A rocking wheel arm hangs on a 20 mm pin held in two upright lugs, and this is the lug. Measured from the pin's axis, the frame's floor plate lies 69 mm below. A 10 mm thick cross plate runs under the pin at right angles to the lug and rises 32 mm from the floor plate where the lug crosses it; the lug has to pass it and is welded to both. At the inner lugs this is the floor of a notch 10.2 mm wide, beside which the plate rises 46 to 49 mm. The wheels press the pin upward, with up to about 4.5 kN on one lug, and braking adds up to 1.4 kN lengthwise. On the outer lugs a keeper plate stops the pin from turning or sliding out. Its two M5 screws are 24 mm apart, 19 mm above the axis. The two holes of a pair must line up. 1,200 a year are needed.

With the pin pushed upward and the lug held at its foot, the metal beside the hole is in tension. The lug is 10 mm S235, laser-cut, tapering from 50 mm at the foot to 38 mm at the top. At the pin it is about 41 mm wide, which leaves 21 mm of metal once the hole is reamed to 20 mm: 4.5 kN on 215 mm2 is 21 MPa. The braking force bends the 50 mm foot to about 23 MPa.

A slot 10.2 mm wide and 32 mm high lets the lug straddle the cross plate, so it can be welded along both sides of it as well as to the floor.

The top ends 28 mm above the axis, 9 mm beyond the keeper's threads. All lugs have these threads, so there is only one piece to stock. Welding pulls the lugs out of line; the pin holes of each pair are therefore reamed together afterwards. A hole cut at its finished 20 mm would leave the reamer nothing to cut. So the laser cuts it to 18 mm; each welded pair is then bored in line to 19.8 mm and reamed to 20 mm.

CAD program (FreeCAD, mm):

```python
"""Pivot lug, drawn lying flat: the pin's axis is the z axis, and y points up."""

import FreeCAD as App
import Part
from FreeCAD import Vector

BASE_Z = 25
BASE_T = 6
WELD_GAP = 0.2
FLOOR = BASE_Z + BASE_T
STAY_T = 10
STAY_LOW = 32
WHEEL_R = 100
PIVOT_Z = WHEEL_R
PIN_D = 20
PIN_STOCK = 2  # left in the hole's diameter; each welded pair is bored and reamed in line to PIN_D
LUG_T = 10
LUG_R = 19
LUG_FOOT = 50
KEEPER_RISE = 19
KEEPER_PITCH = 24
SIDES = (-1, 1)  # left, right
CORNERS = [(end, side) for end in SIDES for side in SIDES]


def grid(length, width, centre=(0, 0)):
    """The corners of a hole pattern; two holes if one of its sizes is 0."""
    return sorted({(centre[0] + i * length / 2, centre[1] + j * width / 2) for i, j in CORNERS})


KEEPER_HOLES = grid(KEEPER_PITCH, 0, (0, KEEPER_RISE))

foot, top = FLOOR - PIVOT_Z, KEEPER_RISE + 9
outline = Part.makePolygon([
    Vector(-LUG_FOOT / 2, foot, 0),
    Vector(LUG_FOOT / 2, foot, 0),
    Vector(LUG_R, top, 0),
    Vector(-LUG_R, top, 0),
    Vector(-LUG_FOOT / 2, foot, 0),
])
lug = Part.Face(outline).extrude(Vector(0, 0, LUG_T))
top_corners = [e for e in lug.Edges if e.CenterOfMass.y > top - 0.01 and e.BoundBox.ZLength > LUG_T / 2]
lug = lug.makeFillet(7, top_corners)

slot_w = STAY_T + WELD_GAP
slot = Part.makeBox(slot_w, 2 * STAY_LOW, LUG_T, Vector(-slot_w / 2, foot - STAY_LOW, 0))
pin_hole = Part.makeCylinder((PIN_D - PIN_STOCK) / 2, LUG_T)
keeper_holes = [Part.makeCylinder(2.5, LUG_T, Vector(x, y, 0)) for x, y in KEEPER_HOLES]
lug = lug.cut([slot, pin_hole] + keeper_holes)

result = lug
Part.show(result)
```
